Softens the light of the lowest ring lamp on a camera head and closes the lamp below and inside. This lamp must also light the work from the side, at a flat angle.

Datum: the housing's top face, on the ring's axis; depths run downward.

- Housing roof: underside at 8 mm, bore 134 mm.
- Housing wall: inside 164 mm across, widening to 165 mm at a shoulder 19 mm deep; its rim is at 22 mm.
- LED board: from 69.5 to 81.5 mm radius, lower face at 9.6 mm, LEDs facing down.
- Another lamp, 122 mm across, dips 11 mm into the ring from above. Keep a 130 mm bore free.
- If the head runs into an end stop at full speed, it is braked at about 50 m/s² on average; the diffuser carries only itself.
- Nothing may stand below the rim.
- Clean indoor air; 300 a year.

The lamp needs a floor and an inner wall that scatter light, so one ring of opal acrylic forms both. It is turned from tube, which saves cutting the middle out of plate for a ring of 164.7 mm outside and 134 mm bore.

Floor and inner wall are 2 mm thick. Between them runs a 45-degree cone, 5 mm wide and 5 mm high, which faces inward and down. It throws light in toward the work from the side. The cone is about 2.1 mm thick, so it glows much like the rest. It is cut in a second set-up.

The floor's upper face meets the shoulder at 19 mm and sets the depth. The overlap is only 0.35 mm a side, and the ring hangs below it, so adhesive holds it.

The underside lies at 21 mm, 1 mm inside the rim, which guards it. The inner wall ends 0.2 mm short of the roof, so the shoulder alone locates.

The part in build123d (millimetres):

```python
"""Low diffuser."""

from build123d import *

RINGS = {"low": (170, 134, -43, 22), "middle": (122, 76, -32, 22), "top": (78, 40, -8, 20)}  # outside, bore, top, height
RING_ROOFS = {"low": 8, "middle": 8, "top": 5}
RING_WALL = 2.5
DIFFUSER_T, DIFFUSER_PLAY, DIFFUSER_CONE = 2, 0.15, 5


def outline(*points):
    """A polygon; a third number rounds that corner."""
    with BuildSketch() as shape:
        flat = [p[:2] for p in points]
        turn = sum(a[0] * b[1] - a[1] * b[0] for a, b in zip(flat, flat[1:] + flat[:1]))
        Polygon(*(flat if turn > 0 else flat[::-1]), align=None)
        for x, y, *r in points:
            if r and r[0]:
                fillet(shape.vertices().sort_by_distance((x, y, 0))[0], r[0])
    return shape.sketch


def turned(*points):
    """A profile of (radius, z), revolved about z."""
    return revolve(Plane.XZ * outline(*points), Axis.Z)


def diffuser_top(name):
    return DIFFUSER_T + 1 - RINGS[name][3]


def diffuser_profile(name):
    """An opal ring that closes the light below and inside; the low one has a cone that faces the work."""
    outside, inside, _, height = RINGS[name]
    r0, r1, low, top, high = inside / 2, outside / 2 - RING_WALL - DIFFUSER_PLAY, 1 - height, diffuser_top(name), -RING_ROOFS[name] - 0.2
    foot, corner = [(r0, low)], [(r0 + DIFFUSER_T, top)]
    if name == "low":
        foot = [(r0, low + DIFFUSER_CONE), (r0 + DIFFUSER_CONE, low)]
        corner = [(r0 + DIFFUSER_CONE + 1, top), (r0 + DIFFUSER_T, low + DIFFUSER_CONE + 1)]
    return [*foot, (r1, low), (r1, top), *corner, (r0 + DIFFUSER_T, high), (r0, high)]


name = "low"

with BuildPart() as ring:
    turned(*diffuser_profile(name))

result = ring.part
```
